The palm of a small robot gripper is split down the middle into two halves, and this part is one half. Positions are to the side of the tool axis, then forward from the face it stands on.

- A tongue on that face, 8 mm thick, 30 mm wide and 13 mm high, must be gripped without play. Two M3 screws pass through it at ±9/7.
- A servo, 22 mm thick and 32 mm wide, with its four corners rounded by 2 mm, lies from 16 to 50. It drives a crosshead, 17.8 mm thick and 16 mm wide, out of the front.
- Four finger links, 8 mm thick, swing on 3 mm pins, 24 mm long, at ±16/69 and ±28/59. The pins must not work out.
- Each pivot takes up to 200 N, shared by both halves.
- The servo's cable, 3 mm across, enters from one side at about 22.
- 80 a year; one shape for both halves is preferred.

If the second half is the first one turned round, one program makes both. So every pocket is symmetric about the tool axis except the cable's. Each screw has a counterbored hole on one side and an M3 thread at the mirrored place on the other.

It is milled from 6061-T6, because the pockets and pivots need their places held to each other. All of them open to the inside, so one setting cuts them. The piece is then faced off its carrier to 15 mm and counterbored from outside.

The tongue's pocket is 3.98 mm deep. Two halves make 7.96 mm round an 8 mm tongue, so the screws nip it. General tolerances, ±0.1 mm on each pocket and ±0.2 mm on the tongue, could turn that 0.04 mm into play. So the drawings must hold each pocket's depth to 3.98 +0/−0.03 mm and the tongue to 8 ±0.02 mm, which leaves a nip of 0.02 mm at the least. The links get 8.3 mm between the halves. The pivot holes are blind and leave 2.2 mm of wall, which shuts the pins in without clips. The pin reaches 7.85 mm into each half, which takes 100 N over 3 × 7.85 mm, about 4 MPa. Behind the servo the wall is 3.9 mm.

The part in build123d (millimetres):

```python
"""Gripper shell. Half of the palm; the other half is the same piece turned round.

x = 0 is the split between the halves, and y runs to the side. z runs forward from the robot's tool flange, so the face that the palm stands on is at z = 16.
"""

from math import radians, sin, tan
from build123d import *

CLEAR = {2.5: 2.7, 3: 3.4, 4: 4.5, 5: 5.5, 6: 6.6, 8: 9.0, 10: 11.0}  # ISO 273
PRESS = 0.02  # interference of a pressed seat
LEAD_IN = 0.5
CAMERA_PLATE = 5
ADAPTER_T = 11
TONGUE = (8, 30, 13)
PALM_Z, PALM_T = CAMERA_PLATE + ADAPTER_T, 15
PALM_SCREWS = [(9, PALM_Z + 7), (20, 58)]
PIVOT_HOLE = (3.02, 12.8)
CRANK_AT, FOLLOWER_AT = (16, 85), (28, 75)  # y and z of the pivots
LINK_T = 8
LINK_PLAY = 0.3
FINGER_T = 18
SERVO, SERVO_Z = (22, 32, 34), 32  # its motor, 12 by 26, lies on one side of the rod and its driver on the other, with the gears behind them
DOWN = (Align.CENTER, Align.CENTER, Align.MAX)


def polygon(points, corners):
    """A flat face through points in space; a corner's number is its radius, or its chamfer if negative."""
    stops = []
    for before, here, after, size in zip(points[-1:] + points, points, points[1:] + points[:1], corners):
        a, b = (before - here).normalized(), (after - here).normalized()
        half = radians(a.get_angle(b)) / 2
        leg = size / tan(half) if size > 0 else -size
        crown = here + (a + b).normalized() * (size / sin(half) - size) if size > 0 else None
        stops.append((here + a * leg, crown, here + b * leg))
    edges = []
    for (start, crown, end), (following, _, _) in zip(stops, stops[1:] + stops[:1]):
        if crown is not None:
            edges.append(Edge.make_three_point_arc(start, crown, end))
        elif (end - start).length > 1e-6:
            edges.append(Edge.make_line(start, end))
        if (following - end).length > 1e-6:
            edges.append(Edge.make_line(end, following))
    return Face(Wire(edges))


def sketch(points, plane=Plane.XY):
    """A closed outline of (u, v) or (u, v, corner) on a plane."""
    return polygon([plane.from_local_coords((p[0], p[1], 0)) for p in points], [p[2] if len(p) > 2 else 0 for p in points])


def both_sides(points):
    """An outline that is symmetric about its v axis, from its right half."""
    return points + [(-p[0], *p[1:]) for p in points[::-1] if p[0]]


def facing(at, normal, x_dir=None):
    return Location(Plane(origin=at, x_dir=x_dir, z_dir=normal))


def drilled(places, d, depth, lead=0.0):
    """Holes along -z of each place; on a curved face they begin by lead outside it."""
    with Locations(*[at * Pos(0, 0, lead) for at in places]):
        Cylinder(d / 2, depth + lead, align=DOWN, mode=Mode.SUBTRACT)


def bored(at, d, depth):
    """A seat with its lead-in."""
    drilled([at], d, depth)
    with Locations(at * Pos(0, 0, 0.1)):
        Cone(d / 2, d / 2 + LEAD_IN + 0.1, LEAD_IN + 0.1, align=DOWN, mode=Mode.SUBTRACT)


def across(x, points):
    """Places at (y, z), facing +x."""
    return [facing((x, y, z), (1, 0, 0), (0, 1, 0)) for y, z in points]


def palm_pivots():
    return [(s * y, z) for y, z in (CRANK_AT, FOLLOWER_AT) for s in (-1, 1)]


gap, front = (LINK_T + LINK_PLAY) / 2, CRANK_AT[1] + 7
half_w, servo_end = SERVO[1] / 2 + 0.1, SERVO_Z + SERVO[2] + 0.1
with BuildPart() as shell:
    extrude(sketch(both_sides([(26, PALM_Z, 2), (26, 58, 6), (35, 69, 4), (35, 80, 4), (21, front, 4)]), Plane.YZ), PALM_T, dir=(1, 0, 0))
    pockets = [(both_sides([(40, 68), (40, 100)]), gap),
               (both_sides([(TONGUE[1] / 2 + 0.2, 10), (TONGUE[1] / 2 + 0.2, PALM_Z + TONGUE[2] + 1, 2)]), TONGUE[0] / 2 - PRESS),
               (both_sides([(half_w, SERVO_Z - 0.1, 2), (half_w, servo_end, 2)]), SERVO[0] / 2 + 0.1),
               (both_sides([(8.3, SERVO_Z), (8.3, 100)]), FINGER_T / 2 + 0.1),
               ([(10, 36), (30, 36), (30, 41), (10, 41)], 4.5)]  # links; the adapter's tongue, which the screws nip; servo; crosshead; cable
    for outline, depth in pockets:
        extrude(sketch(outline, Plane.YZ), depth, dir=(1, 0, 0), mode=Mode.SUBTRACT)
    for at in across(gap, palm_pivots()):
        bored(at * Rot(180, 0, 0), PIVOT_HOLE[0], PIVOT_HOLE[1] - gap)
    drilled(across(PALM_T, PALM_SCREWS), CLEAR[3], PALM_T)
    drilled(across(PALM_T, PALM_SCREWS), 6, 3.5)
    drilled(across(PALM_T, [(-y, z) for y, z in PALM_SCREWS]), 3, PALM_T)

result = shell.part
```
